We're after the piece that joins a bronze screw nut to a push rod and slides with them in a greased steel tube of 60 mm bore. Heights start at the nut's lower end. The nut is 40 mm across and 60 long. The rod's end stands on it, with an M42x1.5 thread 23 long. The screw is 30 mm. Pulling and pushing both reach 7.9 kN, with 19 N·m of torque.

A 10 mm key strip in the tube, at 90°, reaches in to 24.6 mm from the axis; the tube is lowered over the carrier blind. The nut has 5.7 mm pin holes at height 30, at 60° and 240°, and a grease hole at 150°. When the rod is parked extended, a nipple in the tube faces it at 150°, anywhere from 18 to 58 high. The ends hit the hard stops. Length 90 at most; 300 a year.

Grey iron slides well on a greased steel tube and turns easily, so the body is iron, 59.3 mm across and 86 mm long. Outside, nut seat and rod thread come from one chucking, which keeps rod and screw in line.

The nut is trapped between a 5 mm lip and the rod's end. Pushing goes straight from nut to rod. Pulling shears the lip: 7,900 / (π × 40 × 5) is 13 MPa. Two M8 holes take dog-point screws that stop the nut turning, so a worn nut can be changed. An M6 set screw locks the rod.

The key slot is 10.5 mm wide and leaves 3.8 mm of wall over the nut. At about 27 mm radius the strip takes some 700 N. The slot's upper mouth flares by 3 mm on each side to find the strip.

A groove 68 mm long covers every place where the nipple may stand, and a 6 mm hole leads the grease to the nut.

The part in FreeCAD (millimetres):

```python
"""Nut carrier. Its lower end is at Z = 0 and the nut's lower end at Z = 5. Its ends are the rod's hard stops."""

import math
import FreeCAD as App
import Part
from FreeCAD import Vector

PARKED = 7  # the rod stands so far above its lower hard stop
RING_Z = 68  # the sizes from here to SEAT_RING_TOP only add up to the lower hard stop's height above the floor
RING_T = 12
DISC_H = 4.5
DISCS = 4
STACK_H = DISCS * DISC_H
THRUST_T = 4
TAPER_T = 16.25
CUP_W = 13
CUP_SPACING = 5.5
CUP_RECESS = TAPER_T - CUP_W
LOWER_STACK_Z = RING_Z + RING_T
LAND_Z, LAND_L = LOWER_STACK_Z + STACK_H + THRUST_T, 2 * (CUP_RECESS + CUP_W) + CUP_SPACING
LAND_TOP = LAND_Z + LAND_L
UPPER_STACK_Z = LAND_TOP + THRUST_T
SEAT_RING_Z = UPPER_STACK_Z + STACK_H
SEAT_RING_TOP = SEAT_RING_Z + RING_T
NUT_MAJOR = 31
CARRIER_Z, CARRIER_D, CARRIER_L, CARRIER_LIP = SEAT_RING_TOP + PARKED, 59.3, 86, 5
NUT_D = 40
NUT_L = 60
NUT_AZ = 60
CARRIER_GREASE_D = 6
GREASE_GROOVE_W, GREASE_GROOVE_L, GREASE_GROOVE = 8, 68, 1.5
TUBE_BORE = 60
STRIP_W = 10
STRIP_T = 5
STRIP_AZ = 90
STRIP_R = math.sqrt((TUBE_BORE / 2) ** 2 - (STRIP_W / 2) ** 2) - STRIP_T
KEY_SLOT_W, KEY_SLOT_R, FLARE, FLARE_L = STRIP_W + 0.5, STRIP_R - 0.8, 3, 9  # the slot's flared mouth finds the strip
TUBE_NIPPLE_AZ = NUT_AZ + 90
ROD_D = 42
ROD_LOCK_Z = 257  # the set screw's height above the floor, as CARRIER_Z is the carrier's


def radial(azimuth, r, z):
    """A place at radius r whose Z points away from the axis."""
    turn = App.Placement(Vector(0, 0, 0), App.Rotation(Vector(0, 0, 1), azimuth))
    return turn * App.Placement(Vector(r, 0, z), App.Rotation(Vector(0, 1, 0), 90))


def section(*corners):
    """Half section of a round piece, from corners (diameter, z) or (diameter, z, chamfer)."""
    points = []
    for k, (d, z, *chamfered) in enumerate(corners):
        here = Vector(d / 2, 0, z)
        beside = [Vector(c[0] / 2, 0, c[1]) for c in (corners[k - 1], corners[(k + 1) % len(corners)])]
        points += [here + (p - here).normalize() * chamfered[0] for p in beside] if chamfered else [here]
    return Part.Face(Part.makePolygon(points + [points[0]]))


top, half = CARRIER_LIP + NUT_L, KEY_SLOT_W / 2
profile = section((NUT_MAJOR + 2, 0, 0.5), (CARRIER_D, 0, 1.5), (CARRIER_D, CARRIER_L, 2.5), (ROD_D, CARRIER_L, 0.3), (ROD_D, top + 2.15),  # M42x1.5
                  (ROD_D + 0.5, top + 2.15), (ROD_D + 0.5, top - 2), (NUT_D, top - 2), (NUT_D, CARRIER_LIP), (NUT_MAJOR + 2, CARRIER_LIP))
carrier = profile.revolve(Vector(0, 0, 0), Vector(0, 0, 1), 360)

# runs on the key strip
corners = [Vector(0, -half - FLARE, 0), Vector(FLARE_L, -half, 0), Vector(CARRIER_L, -half, 0),
           Vector(CARRIER_L, half, 0), Vector(FLARE_L, half, 0), Vector(0, half + FLARE, 0)]
key_slot = Part.Face(Part.makePolygon(corners + [corners[0]])).extrude(Vector(0, 0, 8))
carrier = carrier.cut(key_slot.transformed(radial(STRIP_AZ, KEY_SLOT_R, CARRIER_L).toMatrix()))

nut_screw = Part.makeCylinder(4, 2 * CARRIER_D, Vector(0, 0, -CARRIER_D))  # M8
carrier = carrier.cut(nut_screw.transformed(radial(NUT_AZ, 0, CARRIER_LIP + NUT_L / 2).toMatrix()))

r = GREASE_GROOVE_W / 2
a = GREASE_GROOVE_L / 2 - r
outline = Part.Wire([
    Part.LineSegment(Vector(-a, -r, 0), Vector(a, -r, 0)).toShape(),
    Part.Arc(Vector(a, -r, 0), Vector(a + r, 0, 0), Vector(a, r, 0)).toShape(),
    Part.LineSegment(Vector(a, r, 0), Vector(-a, r, 0)).toShape(),
    Part.Arc(Vector(-a, r, 0), Vector(-a - r, 0, 0), Vector(-a, -r, 0)).toShape(),
])
groove = Part.Face(outline).extrude(Vector(0, 0, 2 * GREASE_GROOVE))
carrier = carrier.cut(groove.transformed(radial(TUBE_NIPPLE_AZ, CARRIER_D / 2 - GREASE_GROOVE, CARRIER_L / 2).toMatrix()))

grease_hole = Part.makeCylinder(CARRIER_GREASE_D / 2, 2 * 14, Vector(0, 0, -14))
carrier = carrier.cut(grease_hole.transformed(radial(TUBE_NIPPLE_AZ, CARRIER_D / 2, CARRIER_LIP + NUT_L / 2).toMatrix()))

rod_lock = Part.makeCylinder(3, 2 * 12, Vector(0, 0, -12))  # M6
carrier = carrier.cut(rod_lock.transformed(radial(STRIP_AZ + 180, CARRIER_D / 2, ROD_LOCK_Z - CARRIER_Z).toMatrix()))

result = carrier
Part.show(result)
```
